Each handle of a pair of slim pliers is a bare, satin chrome-plated steel bar, too thin and hard for hours of squeezing. This part covers it.

- Datum: the bar's centre line where the cover begins, 30 mm behind the pivot and 6.7 mm off the tool's centre line, with the tool shut.
- From there the bar runs straight for 29.5 mm, 26.5° outward, then bends back through 51° on a 60 mm radius to a rounded end.
- Bar section: 5.4 mm wide × 6.35 mm thick at the start, 5.2 × 5.4 mm over most of the length, 3.4 × 4.2 mm at the end. It has rounded corners, and its sides slope 5° from mid-thickness. The start section, where the cover's front face lies, is 32.5° out of square with the bar: its normal points back and 6° inward.
- With the tool open, the bar's outer side is 34 mm from the centre line. The cover must stay within 40 mm.
- Squeeze: 50 N usual, 200 N rare. It must not slip or turn.
- Damp hands and flux; no electrical rating.
- Quantity: 60,000 a year.

Soft PVC takes the hardness out of the bar and stands up to damp hands. It is moulded directly over the primed handle. A sleeve pushed on would have to stretch round the bend and could creep off, while a moulded skin follows the bow and is held by it as well as by the primer.

The wall is 1.4 mm at mid-thickness, but only about 1.2 mm on the sides at the front rim, which is out of square with the bar. The outside has no slope, so the wall grows toward the top and bottom of the sides, where the bar narrows, but the rounded corners begin early and hold it to about 1.45 mm over most of the length. Over most of its length the grip measures 8 × 8.2 mm. The outer side comes to about 36 mm from the centre line, inside the 40 mm allowed.

The far end is closed and round, with the same wall, so the bar can't press through into the palm. The front rim has a 0.9 mm radius, which leaves no sharp lip for the finger.

CAD program (CadQuery, mm):

```python
"""Grip.

The origin is the pivot, at mid-thickness, with the tool shut. X runs back along the tool's centre line and Y outward.
The brief's datum, where the cover begins, is at (30, 6.7, 0).
"""

from math import atan2, cos, degrees, radians, sin, tan
import cadquery as cq

thick = 6.35
draft = 5  # of the forging
neck_rows = [(26.2, 5.7, 3, 5.2, 0.4, 2.2), (28, 6, -1, 5.3, 0.8, 2.7), (30, 6.7, -6, 5.4, 1.6, 2.7)]  # x, y, slant, width, inner and outer radius
handle_angle, handle_straight, bow_r, bow_angle = 26.5, 29.5, 60, 51
core_rows = [(5, 5.7, 2, 2.4), *[(5.2, 5.4, 2.2, 2.4)] * 6, (5, 5.2, 2.1, 2.3), (4.3, 4.8, 1.8, 1.9), (3.4, 4.2, 1.4, 1.4)]
grip_wall, rim_r = 1.4, 0.9


def polar(r, angle):
    return cq.Vector(r * cos(radians(angle)), r * sin(radians(angle)), 0)


def across(point, heading=0):
    """An upright plane, square to a bar that runs at this heading."""
    return cq.Plane(origin=point, xDir=polar(1, heading + 90), normal=polar(1, heading))


def rounded(face, r, corners):
    return face.fillet2D(r, [min(face.Vertices(), key=lambda v: (v.Center() - cq.Vector(*p)).Length) for p in corners])


def section(plane, width, height, r_in, r_out, lean=draft):
    """A bar's section, drafted both ways from the parting plane, with rounded corners."""
    top = width / 2 - height / 2 * tan(radians(lean))
    outer, inner = [(top, -height / 2), (top, height / 2)], [(-top, height / 2), (-top, -height / 2)]
    points = [outer[0], (width / 2, 0), outer[1], inner[0], (-width / 2, 0), inner[1]]
    bar = cq.Face.makeFromWires(cq.Wire.makePolygon([cq.Vector(*p) for p in points], close=True))
    return rounded(rounded(bar, r_in, inner), r_out, outer).moved(cq.Location(plane))


def round_end(plane, face):
    """Closes a bar: half of its last section, turned about the upright."""
    side = cq.Workplane(plane).box(2 * thick, 2 * thick, 2 * thick, centered=(False, True, True))
    half = face.intersect(side.val()).Faces()[0]
    centre = plane.origin
    return cq.Solid.revolve(half, 180, centre, centre - cq.Vector(0, 0, 1))


def handle_line():
    chord = polar(2 * bow_r * sin(radians(bow_angle / 2)), handle_angle - bow_angle / 2)
    return (
        cq.Workplane("XY")
        .moveTo(*neck_rows[-1][:2])
        .polarLine(handle_straight, handle_angle)
        .tangentArcPoint((chord.x, chord.y), relative=True)
        .wire()
        .val()
    )


def handle(wall=0, lean=draft):
    """The bowed steel core, or with a wall the outside of its grip."""
    x, y, slant, width, r_in, r_out = neck_rows[-1]
    path, steps = handle_line(), [(k + 1) / len(core_rows) for k in range(len(core_rows))]
    planes = [across(cq.Vector(x, y, 0), slant)]
    for s in steps:
        tangent = path.tangentAt(s)
        planes.append(across(path.positionAt(s), degrees(atan2(tangent.y, tangent.x))))
    rows = [(width, thick, r_in, r_out), *core_rows]
    faces = [section(p, w + 2 * wall, h + 2 * wall, a + wall, b + wall, lean) for p, (w, h, a, b) in zip(planes, rows)]
    bar = cq.Solid.makeLoft([face.outerWire() for face in faces])
    return cq.Workplane(obj=bar).union(cq.Workplane(obj=round_end(planes[-1], faces[-1])))


def grip_outside():
    return handle(grip_wall, lean=0).faces("<X").edges().fillet(rim_r)


result = grip_outside().cut(handle())
```
